- Fixed beam that holds two instruments still above a moving table.
- Datum: the beam's centre; x forward, y along it, z up.
- It rests on two granite columns at y = ±1,225, each 150 mm wide and 350 mm deep, with M16 threads at x = ±120.
- Two focus slides, about 35 kg each, with 15 kg instruments, bolt to the front and rear faces at y = 0. Their plates are 440 x 430 mm, with M8 screws at y = ±153 and ±196, z = ±198.
- Two optics plates, 1,078 x 426 mm, cover the rest of the front. Seven M8 screws hold each: six at y = ±249, ±731 and ±1,273, z = ±190, and one at y = ±731, z = 0.
- A cover plate 2,600 mm long lies on top, with six M8 screws at x = ±150, y = 0 and ±1,100.
- A granite cover, 250 x 332 x 10 mm, is glued flush into each end, with its centre at x = 0, z = 2.
- Exchanging both instruments may change the sag by 1 µm at most.
- Room at 20 ± 0.5 °C; total length up to 2,800 mm; 12 a year.

The columns are granite, so the bridge is too: both grow alike, and the slides' seats can be lapped flat. I saw it to 350 x 450 x 2,600 mm. The height just takes the 430 mm slide plates.

Solid, it would weigh nearly 1.2 t. Two 150 mm bores along its length save 270 kg and cost only 11 % of stiffness, since they lie near the middle. With I = 2.2 x 10⁹ mm⁴ after all cuts and E = 80 GPa, 30 kg of instruments sag it 0.5 µm over 2,450 mm.

Only what needs to be flat is lapped: the seat on the columns and the lands on front and rear. Behind the optics plates the face is relieved by 3 mm, and the top by 10 mm along its middle.

The M16 screws sit 185 mm deep in counterbores, so 300 mm screws reach the columns. M8 bushes are glued in for the slides, the optics plates and the cover plate.

CAD program (CadQuery, mm):

```python
"""Bridge."""

import cadquery as cq


def both(*sizes, about=0):
    return sorted(about + side * size for size in sizes for side in (-1, 1))


def row(pitch, count, about=0):
    return [about + pitch * (k - (count - 1) / 2) for k in range(count)]


def grid(us, vs):
    return [(u, v) for u in us for v in vs]


def around(centres, pattern):
    return [(a + u, b + v) for a, b in centres for u, v in pattern]


CLEARANCE = {3: 3.4, 4: 4.5, 5: 5.5, 6: 6.6, 8: 9, 10: 11, 12: 13.5, 16: 17.5}
INSERT = {4: (12, 20), 5: (12, 16), 6: (12, 20), 8: (16, 25), 12: (25, 35), 16: (30, 45)}  # seat, length
STONE_COUNTERBORE = {12: 32, 16: 42}
BASE_W = 2600
BRIDGE_W, BRIDGE_H = 350, 450
COLUMN_T = 150
COLUMN_Y = (BASE_W - COLUMN_T) / 2
BRIDGE_BOLTS, BRIDGE_BOLT_SINK = grid(both(120), [0]), 185
BRIDGE_BORE_D, BRIDGE_BORE_Z = 150, 85
END_COVER, END_COVER_Z, END_COVER_R, END_COVER_SEAM = (250, 332, 10), 2, 5, 1.5
TOP_RELIEF, FACE_RELIEF, RELIEF_BAYS = (248, 10), (328, 3), [(270, 690), (830, BASE_W / 2)]
BOARD_L = 1078
BOARD_Y = (BASE_W - BOARD_L) / 2
BOARD_SCREWS = grid([-30, *both(512)], both(190)) + [(-30, 0)]
TOP_SCREWS = grid(both(150), row(1100, 3))
BACK_SCREWS = grid(both(153, 196), both(198))

BOARD_PLACES = [(side * (BOARD_Y + u), side * v) for side in (-1, 1) for u, v in BOARD_SCREWS]
SEAT_D, SEAT_L = INSERT[8]

TOP = cq.Workplane("XY", origin=(0, 0, BRIDGE_H / 2))
FRONT = cq.Workplane("YZ", origin=(BRIDGE_W / 2, 0, 0))
REAR = cq.Workplane("YZ", origin=(-BRIDGE_W / 2, 0, 0))

bridge = (
    cq.Workplane("XY")
    .box(BRIDGE_W, BASE_W, BRIDGE_H)
    .copyWorkplane(TOP)
    .rect(TOP_RELIEF[0], BASE_W)
    .cutBlind(-TOP_RELIEF[1])
)

end_recess = (
    cq.Workplane("XY")
    .box(END_COVER[0] + 2 * END_COVER_SEAM, END_COVER[2], END_COVER[1] + 2 * END_COVER_SEAM)
    .edges("|Y")
    .fillet(END_COVER_R)
)
for side in (-1, 1):
    for start, end in RELIEF_BAYS:
        bay = cq.Workplane("XY").box(FACE_RELIEF[1], end - start, FACE_RELIEF[0])
        bridge = bridge.cut(bay.translate(((BRIDGE_W - FACE_RELIEF[1]) / 2, side * (start + end) / 2, 0)))
    bridge = bridge.cut(end_recess.translate((0, side * (BASE_W - END_COVER[2]) / 2, END_COVER_Z)))

bores = (
    cq.Workplane("XZ")
    .pushPoints(grid([0], both(BRIDGE_BORE_Z, about=END_COVER_Z)))
    .circle(BRIDGE_BORE_D / 2)
    .extrude(BASE_W / 2, both=True)
)

result = (
    bridge.cut(bores)
    # Clearance holes in granite, counterbored for a thick washer.
    .copyWorkplane(TOP)
    .pushPoints(around(grid([0], both(COLUMN_Y)), BRIDGE_BOLTS))
    .cboreHole(CLEARANCE[16], STONE_COUNTERBORE[16], BRIDGE_BOLT_SINK, BRIDGE_H)
    # Holes for glued inserts.
    .copyWorkplane(FRONT)
    .pushPoints(BOARD_PLACES + BACK_SCREWS)
    .circle(SEAT_D / 2)
    .cutBlind(-SEAT_L)
    .copyWorkplane(REAR)
    .pushPoints(BACK_SCREWS)
    .circle(SEAT_D / 2)
    .cutBlind(SEAT_L)
    .copyWorkplane(TOP)
    .pushPoints(TOP_SCREWS)
    .circle(SEAT_D / 2)
    .cutBlind(-SEAT_L)
)
```
